- Marks the zero position of a robot joint. Fitters line it up by eye with a mark on the neighbouring link, to within 0.5 mm.
- Sits on a milled flat on a round rim. The smallest flat is 27 mm long and 11 mm wide.
- Held by two M3 button screws, heads 5.7 mm across, 18 mm apart along the flat. They lie at least 5 mm from its open edge.
- The mark must come midway between the screws. It is set on a calibration jig, so the plate needs a little sideways adjustment.
- No load. Dust, coolant drips and wiping with solvent.
- Five to a robot, 1,000 a year.

The mark has to stay readable after years of wiping, so it is cut into the metal and not printed. Stainless steel 304 needs no coating that could wear off. One laser engraves the line and cuts the outline, with no tool to pay for.

The plate is 26 × 8 × 0.76 mm. That fits the smallest flat and leaves 1 mm to the open edge. The 8 mm width also carries the 5.7 mm screw heads.

The line is 0.3 mm wide and 0.3 deep, runs across the full width, and is finer than the 0.5 mm to be read. The holes are 3.4 mm for M3, so the plate can shift 0.2 mm either way on the jig before the screws are tightened. The corners are rounded to 1 mm.

The part in build123d (millimetres):

```python
"""Zero plate."""

import math
from typing import NamedTuple
from build123d import *

CLEAR = {3: 3.4, 4: 4.5, 5: 5.5, 6: 6.6, 8: 9, 10: 11, 16: 18}  # ISO 273, medium, but for M16, which has 17.5 there
STOCK = 3  # on cast faces that are machined
FACE_GROOVE = (2.381, 1.35)


class Seat(NamedTuple):
    """A round recess that rises from its floor; lead is the chamfer at its mouth, and a seat with one is an H7 fit."""
    floor: Plane
    d: float
    height: float
    lead: float = 0


class Flat(NamedTuple):
    """A faced rectangle, and the stock that comes off it; with a corner radius, it is a pocket."""
    face: Plane
    length: float
    width: float
    height: float
    corner: float = 0


class Groove(NamedTuple):
    """For an O-ring of that bore, in a face."""
    face: Plane
    d: float


class Slot(NamedTuple):
    """Round-ended, from the origin of a face along its X; lead is the chamfer at its mouth, and a slot with one is an H7 fit."""
    face: Plane
    length: float
    width: float
    depth: float
    lead: float = 0


class Rim(NamedTuple):
    """A faced ring, between two radii."""
    face: Plane
    inner: float
    outer: float


class Undercut(NamedTuple):
    """What a disc cutter leaves in the wall of a bore; it rises from the bore's floor."""
    floor: Plane
    d: float
    height: float


def top(z, x=0, y=0):
    return Plane((x, y, z), (1, 0, 0), (0, 0, 1))


def polar(r, angle):
    return r * math.cos(math.radians(angle)), r * math.sin(math.radians(angle))


def ring(circle, count, start=0.0):
    return [polar(circle / 2, start + 360 * k / count) for k in range(count)]


ZERO_PLATE = (26, 8)
ZERO_T = 0.76
ZERO_AT = ring(18, 2)
ZERO_LINE = 0.3
UP = (Align.CENTER, Align.CENTER, Align.MIN)


def broken(points):
    """An outline (r, z); a third number is the chamfer on that corner."""
    out = []
    for before, (r, z, *edge), after in zip(points[-1:] + points[:-1], points, points[1:] + points[:1]):
        here = Vector(r, z)
        out += [tuple(here + (Vector(*p[:2]) - here).normalized() * edge[0])[:2] for p in (before, after)] if edge else [(r, z)]
    return out


def spun(points, at=Plane.XY):
    """The outline (r, z), revolved about the normal of a plane."""
    with BuildPart() as part:
        with BuildSketch(Plane(at.origin, at.x_dir, -at.y_dir)):
            Polygon(*broken(points), align=None)
        revolve(axis=Axis(at.origin, at.z_dir))
    return part.part


def oblong(length, width, corner, at=(0, 0)):
    with BuildSketch() as sketch:
        with Locations(at):
            RectangleRounded(length, width, corner)
    return sketch.sketch


def stadium(between, r, at=(0, 0), turn=0):
    with BuildSketch() as sketch:
        with Locations(at):
            SlotCenterToCenter(between, 2 * r, rotation=turn)
    return sketch.sketch


def machine(*features):
    """Cuts flats, rims, grooves, slots, seats and holes from the part that is being built."""
    for f in features:
        if isinstance(f, Flat) and f.corner:
            extrude(f.face * oblong(f.length, f.width, f.corner), f.height, mode=Mode.SUBTRACT)
        elif isinstance(f, Flat):
            with Locations(f.face):
                Box(f.length, f.width, f.height, align=UP, mode=Mode.SUBTRACT)
        elif isinstance(f, Groove):
            r, (wide, deep) = f.d / 2, FACE_GROOVE
            add(spun([(r, -deep), (r + wide, -deep), (r + wide, 1), (r, 1)], f.face), mode=Mode.SUBTRACT)
        elif isinstance(f, Slot):
            extrude(f.face.offset(1) * stadium(f.length, f.width / 2, (f.length / 2, 0)), -f.depth - 1, mode=Mode.SUBTRACT)
            if f.lead:
                loft([f.face.offset(z) * stadium(f.length, f.width / 2 + f.lead + z, (f.length / 2, 0)) for z in (1, -f.lead - 0.5)], mode=Mode.SUBTRACT)
        elif isinstance(f, Rim):
            add(spun([(f.inner, 0), (f.outer, 0), (f.outer, STOCK + 1), (f.inner, STOCK + 1)], f.face), mode=Mode.SUBTRACT)
        elif isinstance(f, Undercut):
            with Locations(f.floor):
                Cylinder(f.d / 2, f.height, align=UP, mode=Mode.SUBTRACT)
        elif isinstance(f, Seat):
            r, h = f.d / 2, f.height
            mouth = [(r, h - f.lead), (r + f.lead + 0.2, h + 0.2), (0, h + 0.2)] if f.lead else [(r, h), (0, h)]
            add(spun([(0, 0), (r, 0), *mouth], f.floor), mode=Mode.SUBTRACT)
        elif f.kind == "spot":
            with Locations(*f.places()):
                Cylinder(f.d / 2, f.depth, align=UP, mode=Mode.SUBTRACT)
        else:
            end = [(f.core / 2, -f.depth), (f.core / 2, -f.drilled), (0, -f.drilled - 0.18 * f.core)] if f.blind else [(0, -f.depth)]
            mouth = [(f.d / 2 + f.lead + 1, 1), (f.d / 2, -f.lead)] if f.lead else [(f.d / 2, 1)]
            tool = spun([(0, 1), *mouth, (f.d / 2, -f.depth), *end])
            with Locations(*f.places()):
                add(tool, mode=Mode.SUBTRACT)


def flat_piece(sketch, thickness, *features):
    with BuildPart() as part:
        extrude(sketch, thickness, dir=(0, 0, 1))
        machine(*features)
    return part.part


def plate_outline(length, width, corner, *holes):
    """A rounded plate with round holes, each (places, diameter)."""
    with BuildSketch() as sketch:
        RectangleRounded(length, width, corner)
        for at, d in holes:
            with Locations(*at):
                Circle(d / 2, mode=Mode.SUBTRACT)
    return sketch.sketch


def zero_outline():
    return plate_outline(*ZERO_PLATE, 1, (ZERO_AT, CLEAR[3]))


result = flat_piece(zero_outline(), ZERO_T, Flat(top(ZERO_T - ZERO_LINE), ZERO_LINE, ZERO_PLATE[1], ZERO_LINE))
```
